Each buoyancy tank of our underwater vehicle stands on two seats between a pair of rails. Please design the seat; we need four a year.

The rails are 48 mm tubes of 5052 aluminium, with axes 355 mm apart. Measure across from the inner rail's axis. The tank's foot is 90 mm wide along the rails and takes four M12 bolts, at 100 and 290 mm across and 56 mm apart along the rails. Its rubber pad must rest 5 mm above the plane of the rail axes.

Under water a tank pulls upward with up to 2 kN on each seat. Two of the four seats also hold the top edge of a 10 mm thruster plate from below. That plate is 130 mm wide, centred 180 mm across, and its far face lies 36 mm from the seat's middle.

A flat plate between the rails does the job. I cut it from 10 mm 5052, which welds to the rails and needs no bending.

At 307 mm it just fills the gap between the tubes. Its mid-plane lies on the rail axes, so its top comes 5 mm above them, where the pad must rest, and both edges can be welded above and below. The 90 mm width matches the foot and reaches past the thruster plate, which then has room for a weld on each side.

The bolt pattern sits 17.5 mm off the plate's middle, because the tank does. The holes are 13.5 mm for M12.

With 2 kN shared by the two rows of bolts, the bending moment at the inner row is 0.89 kN x 76 mm = 67 N m. Across the holes 63 mm of width is left, so the stress is 67,000 / 1,050 = 64 MPa. On two of the seats the thruster plate's weld ends only 15 mm from there, but even softened 5052 yields at about 90.

The model, in OpenSCAD:

```openscad
// Tank seat. x runs along the rails, y from the plate's middle toward the outer rail, and z up from its underside; the inner rail's axis lies at y = -177.5, z = 5.

$fn = 96;
eps = 0.5;

SIDES = [-1, 1];
M12_CLEAR = 13.5;
TUBE_D = 48;
OUTER_Y = 560;
INNER_Y = 205;
BAY_Y = (OUTER_Y + INNER_Y) / 2;
PLATE_T = 10;
SEAT_W = 90;
SEAT_L = OUTER_Y - INNER_Y - TUBE_D;
TANK_Y = 400;
FOOT_BOLTS = [for (a = SIDES, b = SIDES) [a * 28, b * 95]];

module seat_holes() {
    for (p = FOOT_BOLTS)
        translate([p.x, p.y + TANK_Y - BAY_Y, -eps])
            cylinder(d = M12_CLEAR, h = PLATE_T + 2 * eps);
}

difference() {
    translate([-SEAT_W / 2, -SEAT_L / 2, 0])
        cube([SEAT_W, SEAT_L, PLATE_T]);
    seat_holes();
}
```
